Toy quadcopter, light under each arm. The part covers an opening in the arm's floor, holds the lamp and spreads its light downward.

Datum: outer face of the floor, middle of the opening; x along the arm, z up.
- Opening: round-ended, 21.3 × 6.7 mm, in a floor 1.0 mm thick.
- It is fitted from inside the arm, where 26 × 9 mm of floor is free.
- Lamp: a 3 mm LED lying along x, its axis at z 0.6, the back of its flange at x −5. The flange is 3.8 mm across and 1 mm thick. Behind it stand two pins for the leads, 0.5 mm square, 2.5 mm apart and 4 mm long. The lamp is laid in from above, with its leads already on.
- It must not fall out in crashes or show sharp edges.
- 800,000 a year.

Light has to pass and knocks have to be borne, so this is clear polycarbonate, moulded. The outside is half a capsule, 21 mm long and 3.2 mm deep. It has no edges, and can be seen from the sides as well as from below. Inside it is hollow, with a wall of about 1 mm. But the lamp shines along the arm, and a smooth wall of even thickness hardly bends its light: clear throughout, the lens would send little of it down. So the mould's core is frosted, to about Ra 2 µm, where it forms the hollow's round wall below z 0, and that wall scatters the light.

A flange of 24.4 × 8.4 mm, 1 mm thick, lies on the arm's floor. It overlaps the opening all round, so the lens can't drop out; a knock from below is held by the cement alone. A gap of 0.06 mm over the floor leaves room for the cement.

The lamp lies in a cross-wall just in front of its flange. The wall has a round seat of 3.06 mm, open at the top, so the lamp drops in without bending its leads. With 0.03 mm of play on each side it is loose there, and a drop of cement must hold it. At 4 mm, the outer corners of its pins would run 0.15 mm into the hollow's round end. The lamp's designer is asked to have them cut to 3.5 mm before the leads are put on, which leaves 0.35 mm free along x, and 0.23 mm where the corners come nearest to the wall. Everything can be drawn up or down, and the mould needs no side core. Without draft the upright faces, which are 4.2 mm high on the cross-wall, would grip the core and scuff. So all of them have 1°, which takes 0.07 mm off each side of the cross-wall at its top. The cross-wall isn't frosted, since rough faces would need more draft.

The part in CadQuery (millimetres):

```python
"""Lens."""

import math
import cadquery as cq

WALL = 1.0
LENS_L = 21
LENS_R = 3.2
SLOPE = 0.0175  # draft of the upright faces, per mm of height: 1 degree


def rod(start, length, d):
    """A round bar along x."""
    return cq.Workplane("YZ", origin=start).circle(d / 2).extrude(length)


def trough(length, r):
    """The lower half of a round-ended bar along x."""
    c, h = length / 2 - r, r * math.sqrt(0.5)
    return (
        cq.Workplane("XY")
        .moveTo(-c - r, 0)
        .threePointArc((-c - h, -h), (-c, -r))
        .lineTo(c, -r)
        .threePointArc((c + h, -h), (c + r, 0))
        .close()
        .revolve(180, (0, 0, 0), (1, 0, 0))
    )


def flared(length, width, z0, z1):
    """An upright, round-ended block, of that size at z0 and wider by the draft at z1."""
    grow = 2 * (z1 - z0) * SLOPE
    return (
        cq.Workplane("XY", origin=(0, 0, z0))
        .slot2D(length, width)
        .workplane(offset=z1 - z0)
        .slot2D(length + grow, width + grow)
        .loft(ruled=True)
    )


LAMP_X, LAMP_Z, FLANGE_Z = -5, 0.6, WALL + 0.06


def make_lens():
    """Origin: on the arm's underside, in the middle of the window."""
    lens = (
        trough(LENS_L, LENS_R)
        .union(flared(LENS_L, 2 * LENS_R, 0, FLANGE_Z))
        .union(flared(LENS_L + 3.4, 2 * LENS_R + 2, FLANGE_Z, FLANGE_Z + WALL))
        .cut(flared(LENS_L - 2.1, 2 * LENS_R - 2.1, 0, 3))
        .cut(trough(LENS_L - 2.1, LENS_R - 1.05))  # the mould's core is frosted here, below z 0
    )

    x0, x1, foot, top = LAMP_X + 1.1, LAMP_X + 2.7, -2.3, FLANGE_Z + WALL
    lean, spread = (top - foot) * SLOPE, (5 - LAMP_Z) * SLOPE
    sides = (
        cq.Workplane("XZ")
        .polyline([(x0, foot), (x1, foot), (x1 - lean, top), (x0 + lean, top)])
        .close()
        .extrude(3, both=True)
    )
    mouth = (
        cq.Workplane("YZ", origin=(-12, 0, 0))
        .polyline([(-1.53, LAMP_Z), (1.53, LAMP_Z), (1.53 + spread, 5), (-1.53 - spread, 5)])
        .close()
        .extrude(24)
    )
    cradle = (
        cq.Workplane("XY", origin=((x0 + x1) / 2, 0, -1.2))
        .box(x1 - x0 + 2, 5.2, top + 2.2, centered=(True, True, False))
        .union(rod((x0 - 1, 0, 0), x1 - x0 + 2, 5))
        .intersect(sides)
        .cut(rod((-12, 0, LAMP_Z), 24, 3.06))
        .cut(mouth)
    )
    return lens.union(cradle)


result = make_lens()
```
